- **Function:** moves the tens figure of a watch's year display by one place every ten years and holds it there.
- **Datum:** its axis, 5.52 mm from that of the units.
- **Driver:** a steel finger on the units axis, reaching 2.9 mm. It turns in yearly steps of 36 degrees. In the tenth step it sweeps from 18 degrees before the line between the axes to 18 degrees past it.
- **Holder:** a light leaf spring, 0.3 thick, with a 90 degree point that presses inward between two teeth.
- **Hub:** a 1.91 mm seat on a 2.1 mm collar, 0.5 high up to the next piece.
- **Load:** only the spring's light pressure.
- **Total:** 50 a year.

Ten figures and a driver that moves 36 degrees call for ten teeth. What matters is that the finger carries a tooth through the whole step. At 18 degrees from the line its tip is 2.90 mm from the star's axis, so a tip radius of 3.0 keeps the tooth in reach from start to end.

The gaps go down to radius 2.4, with straight flanks that open at about 120 degrees. The spring's 90 degree point therefore reaches the 0.16 mm floor and holds the star to within about 2 degrees either way. The tooth tips are 0.08 wide, so the point can hardly come to rest on one.

With one step in ten years wear is no concern, and C260 brass is enough. The star is laser-cut from 0.3 mm strip, as thick as the spring, with its teeth finished in the same cut. The 1.9 bore is drilled small and reamed to size, since a drill alone cuts too wide for a press of 0.01 mm. The star is then pressed on the hub, down to the collar.

The part in CadQuery (millimetres):

```python
"""Decade star."""

from math import cos, pi, radians, sin
import cadquery as cq


def polar(r, angle):
    return r * cos(radians(angle)), r * sin(radians(angle))


THIN = 0.3  # strip for wheels, stars, levers and numerals
HUB_D = 1.9, 1.8, 1.7, 1.6, 1.5, 1.4  # each level has its own seat on a hub, and is pressed home against the step below
STARS = dict(date=(31, 4.7, 4.2), week=(7, 3.5, 2.4), moon=(59, 7.2, 6.8), year=(10, 4.3, 3.3), decade=(10, 3, 2.4))  # teeth, tip, root


def star(count, *corners):
    """Teeth from the corners of one: radius and share of the pitch."""
    return [polar(r, (k + share) * 360 / count) for k in range(count) for r, share in corners]


name = "decade"
bore = HUB_D[0]

teeth, tip, root = STARS[name]
land, floor = 0.04 * teeth / (2 * pi * tip), 0.08 * teeth / (2 * pi * root)

result = (
    cq.Workplane("XY")
    .polyline(star(teeth, (root, floor - 0.5), (tip, -land), (tip, land), (root, 0.5 - floor)))
    .close()
    .moveTo(0, 0)
    .circle(bore / 2)
    .extrude(THIN)
)
```
